A push-button on a toy's handset flashes the lamps. It must pop back up by itself, stay in when the handset is dropped, and take 50 N from a rough child. Its press should be firm enough not to happen by accident, about 5 N.

Heights are from the top of the microswitch under it, which is 5.8 mm wide. The plunger is on the button's axis: 1.6 mm across, 0.9 mm high, trips after 0.4 mm at 1.5 N and bottoms at 0.7 mm. A coil spring stands round it, 3.2 mm outside, 2.4 mm inside, 6.8 mm free, 1.7 N/mm. The cover guides the button in a hole that narrows from 4.75 mm at a height of 6.9 mm to 4.62 mm at 12.9 mm, where it comes out. The guide's lower end is a ring 7.3 mm across. Output is 50,000 a year.

One moulding does four jobs here: stem, spring housing, plunger toe and stop. It is ABS from a simple two-plate mould, since every feature lies along one axis.

The lower end is a cup, 6.6 mm outside and 4 mm inside, that keeps the spring upright. Its ceiling is at 5.5 mm, so the spring is fitted with 1.3 mm of squeeze and holds the cup's shoulder against the guide's end. The shoulder also keeps the button from falling out.

Inside the spring a 2 mm toe stops 0.2 mm above the plunger. The switch trips after 0.6 mm of travel, at 1.7 x 1.9 + 1.5 = 4.7 N. At 0.75 mm the cup's rim lands on the switch's case, 0.15 mm after the switch trips and 0.15 mm before the plunger bottoms; 50 N over some 19 mm2 is 2.6 MPa. A rim at a height of 0.9 mm would land just as the plunger bottoms, which leaves nothing for tolerances: a toe only 0.05 mm too long would put the 50 N on the plunger instead of the case.

The stem tapers from 4.4 to about 4.1 mm to suit the guide and ends 2.3 mm above it, so 1.55 mm still shows when it is pressed.

CAD program (CadQuery, mm):

```python
"""Signal button. z = 0 is the top of the switch's case. Its toe presses the plunger against the spring, 4.7 N; the cup's rim lands on the case."""

import cadquery as cq

BUTTON_D = 4.2
SIGNAL_TOP = 27.5
BOARD_Z = 4.2
BOARD_T = 1.6
BOARD_TOP = BOARD_Z + BOARD_T
MICRO_H = 6.5
PLUNGER_H = 0.9
PLUNGER_TRAVEL = 0.7
CASE_TOP = BOARD_TOP + MICRO_H
CONTROL_PLAY, TOE_D = 0.2, 2
RIM_LEAD = 0.15  # the rim lands this much before the plunger bottoms
CUP_D, CUP_BORE, CUP_WALL = 6.6, 4, 1.4  # the signal button's cup holds its spring
SPRING_L = 5.5

shoulder, rim, toe = SPRING_L + CUP_WALL, PLUNGER_TRAVEL + CONTROL_PLAY - RIM_LEAD, PLUNGER_H + CONTROL_PLAY
top = SIGNAL_TOP - CASE_TOP

button = (
    cq.Workplane("XZ")
    .polyline([
        (0, toe),
        (TOE_D / 2, toe),
        (TOE_D / 2 + 0.05, SPRING_L),
        (CUP_BORE / 2 - 0.05, SPRING_L),
        (CUP_BORE / 2 + 0.05, rim),
        (CUP_D / 2, rim),
        (CUP_D / 2 - 0.1, shoulder),
        (BUTTON_D / 2 + 0.1, shoulder),
        (BUTTON_D / 2 - 0.03, top),
        (0, top),
    ])
    .close()
    .revolve(360, (0, 0), (0, 1))
)
# toe, cup's shoulder, top of the stem
button = button.edges("%CIRCLE").edges(">>Z[1]").fillet(0.3)
button = button.edges("%CIRCLE").edges(">>Z[-2]").edges(cq.selectors.RadiusNthSelector(-1)).fillet(0.4)
button = button.edges("%CIRCLE").edges(">>Z").fillet(1)

result = button
```
